A press ram slides in a steel housing and needs a bearing surface at its tail that wears in place of ram and housing. It is renewed in overhaul.

Interfaces, from the ram's tail end:
- The ram's seat is 140.08 mm across and 25 mm long, and ends at a shoulder of 149 mm.
- A clamp ring of 148 mm lies 1 mm beyond the tail end.
- The housing's bore is 150 H7, ground steel, greased.

Motion is 330 mm of stroke at up to 56 mm/s. The sideways load reaches 2.1 kN, when one of the ram's two keys takes all the torque. Running play should be about 0.1 mm. Volume: 80 a year.

Sliding on greased steel at low speed suits phosphor bronze. The bush is turned from cast tube, with both diameters cut in one chucking so that they stay coaxial.

The bore is 140.00 mm, a press fit of 0.08 on the seat, so no screw or pin is needed. The wall is only 4.9 mm, and the bush grows by about 0.06 mm when it goes on. The outside is therefore turned to 149.86, which becomes 149.92 in place and leaves 0.08 mm of nominal play.

The bush fills the seat's whole 25 mm, from shoulder to tail end. Less its chamfers, it bears on 23 mm: 2,100 N / (150 × 23) = 0.6 MPa, a light load for bronze.

Chamfers of 1 mm outside lead it into the housing and let grease in under it. The bore has 1 mm at the end that goes onto the ram first, and 0.5 at the other.

CAD program (CadQuery, mm):

```python
"""Rear bush."""

import cadquery as cq

RUNNING_PLAY = 0.08
BUSH_GIVE = 0.06  # a thin bush loses this much of its running play when it is pressed home
EDGE, LEAD_IN = 0.5, 1
TUBE_BORE = 150
RAM_D = 140
REAR_BUSH_L = 25

REAR_BUSH_D = TUBE_BORE - RUNNING_PLAY - BUSH_GIVE

bush = (
    cq.Workplane("XY")
    .circle(REAR_BUSH_D / 2)
    .circle(RAM_D / 2)
    .extrude(REAR_BUSH_L)
    .faces(">Z")
    .edges()
    .chamfer(LEAD_IN)
    .faces("<Z")
    .edges(cq.selectors.RadiusNthSelector(-1))
    .chamfer(LEAD_IN)
    .faces("<Z")
    .edges(cq.selectors.RadiusNthSelector(0))
    .chamfer(EDGE)
)

result = bush
```
